Two of these connect the end cells of a 14.4 V battery pack to its protection module; one carries plus, the other minus, and both should be the same part.

Datum: the cell's axis at its end face; x away from the next cell, y toward the module's flank, z out of the cell.
- Cell: 21.6 mm across, with a pole 10 mm wide. The next cell's axis is at x -21.8 and may have another potential.
- At the plus end the pole stands 0.6 mm out of the cell's own can, which is minus. A fish-paper ring 0.5 mm thick, 10.6 mm in bore and 21 mm outside, is stuck on the can round the pole.
- The module begins at z 1.2. Its flank is the plane y 9.5.
- The module's terminal, flush in that flank, is 10 wide and 7 high, with its middle at x -9.6, z 5.6.
- There is 1 mm of room outside the flank.
- Current: 45 A in short peaks, 16 A steadily.
- Both joints are made by laser weld with the core still outside its case.
- 4,000 a year.

Pole and terminal lie in planes square to each other, so a strip with one bend reaches both. Copper 0.3 mm thick carries the current, fits under the module and is thin enough to weld through. It stays bare for the weld.

The foot is about 9 mm square, to cover most of the pole. From there the strip slants across to the terminal. Its edge is cut back so that it passes the next cell with 1.2 mm to spare. At the plus end it also crosses its own cell's can, which is minus: only the fish-paper ring keeps the bare copper from shorting the cell, so the ring is stuck on before the tab is welded. The narrowest place is about 6.9 mm wide, or 2.1 mm2: 22 A/mm2 in the short peaks and under 8 steadily.

The leg is 8.6 mm wide and rises to 8.1 mm above the cell, flat against the flank. It covers the terminal over 6 mm of height. The bend's inner radius equals the thickness, so the copper doesn't crack. Turned half round, the same tab serves the pack's other end.

The part in FreeCAD (millimetres):

```python
"""End tab. Carries the pack's plus or minus. Its foot is welded onto the end cell, and its leg onto a terminal on the module's flank, both in the open"""

from math import cos, radians, sin
import FreeCAD as App
import Part
from FreeCAD import Vector

CELL = (21.6, 70.3)
CELL_PITCH = 21.8
CELL_Y = -39.9
TAB_T = 0.3
MODULE_Z = 9.5
TERMINAL_X = 23.8
END_TAB_W, END_TAB_FOOT, END_TAB_TOP = 8.6, 4.5, 38.5
CELL_X = [(k - 1.5) * CELL_PITCH for k in range(4)]


def polar(r, angle, centre=(0, 0)):
    return centre[0] + r * cos(radians(angle)), centre[1] + r * sin(radians(angle))


END_TAB_BEND = MODULE_Z - TAB_T                          # from the cell's axis to the bend, whose inner radius is one thickness


def end_tab_outline(reach):
    """About its cell's axis. The foot keeps 1.2 off the next cell's sleeve."""
    near, far, foot = TERMINAL_X - END_TAB_W / 2 - CELL_X[-1], TERMINAL_X + END_TAB_W / 2 - CELL_X[-1], END_TAB_FOOT
    return [(near, reach), (near, END_TAB_BEND - 0.7), (0.8 - foot, -foot), (foot, -foot), (foot, foot), (far, END_TAB_BEND - 0.7), (far, reach)]


(near, _), *_, (far, _) = end_tab_outline(0)

# Foot, with the three corners over the cell rounded
points = [Vector(x, y, 0) for x, y in end_tab_outline(END_TAB_BEND)]
foot = Part.Face(Part.makePolygon(points + points[:1])).extrude(Vector(0, 0, TAB_T))
corners = [e for e in foot.Edges
           if abs(e.Vertexes[0].Z - e.Vertexes[-1].Z) > TAB_T / 2 and e.CenterOfMass.y < END_TAB_FOOT + 0.1]
foot = foot.makeFillet(1, corners)

# Bend and leg, drawn in (y, z) and extruded along x
centre = (END_TAB_BEND, 2 * TAB_T)
top = END_TAB_TOP - CELL_Y - CELL[1]
outer = [Vector(near, *polar(2 * TAB_T, angle, centre)) for angle in (-90, -45, 0)]
inner = [Vector(near, *polar(TAB_T, angle, centre)) for angle in (0, -45, -90)]
outer_top = Vector(near, outer[2].y, top)
inner_top = Vector(near, inner[0].y, top)
profile = Part.Wire([
    Part.Arc(*outer).toShape(),
    Part.LineSegment(outer[2], outer_top).toShape(),
    Part.LineSegment(outer_top, inner_top).toShape(),
    Part.LineSegment(inner_top, inner[0]).toShape(),
    Part.Arc(*inner).toShape(),
    Part.LineSegment(inner[2], outer[0]).toShape(),
])
leg = Part.Face(profile).extrude(Vector(far - near, 0, 0))

tab = foot.fuse(leg).removeSplitter()

result = tab
Part.show(result)
```
